At the rear of an open display on top of a cabinet, two uprights reach 676 mm above the cabinet's surface to carry a shelf, that height including a 3 mm thick, 32 mm wide steel disc welded on each end. Behind each disc, inside the upright, sits an M8 weld nut 14 mm square, 18.2 mm across its chamfered corners and 6.5 mm high. A forward pull of 200 N on the shelf is shared by four uprights, so each may see 50 N at its upper end; the upright is white, in full view, and 600 are needed a year.

Seen from all sides, the upright should be slim, but the nut has to fit inside and the disc needs a rim for the weld. Round steel tube, 28 mm across with a 1.2 mm wall, satisfies both: its 25.6 mm bore clears the nut by over 3 mm all round, and 2 mm of disc stands out for the bead.

Taken as a plain cantilever, the tube sees 50 × 676 = 33,800 N mm. On a section modulus of 649 mm³ that is 52 MPa, well below the 235 MPa yield of the mild steel. It bends 2.7 mm at the top, before any give in the joints.

The tube is sawn square to 670 mm, so that the two discs bring it to 676 mm. It has no holes or other features. Stock tube needs only a saw and a welding jig, and the post is powder coated after welding.

CAD program (FreeCAD, mm):

```python
"""Rear post, without its discs; z = 0 is the tube's lower end, 3 mm above the cabinet's surface."""

import FreeCAD as App
import Part
from FreeCAD import Vector

POST_D = 28
LOWER_L, UPPER_L = 346, 330
REAR_L = LOWER_L + UPPER_L
FLANGE_T = 3
POST_WALL = 1.2
post_length = REAR_L

tube_length = post_length - 2 * FLANGE_T
outer = Part.makeCylinder(POST_D / 2, tube_length)
bore = Part.makeCylinder(POST_D / 2 - POST_WALL, tube_length)

result = outer.cut(bore)
Part.show(result)
```
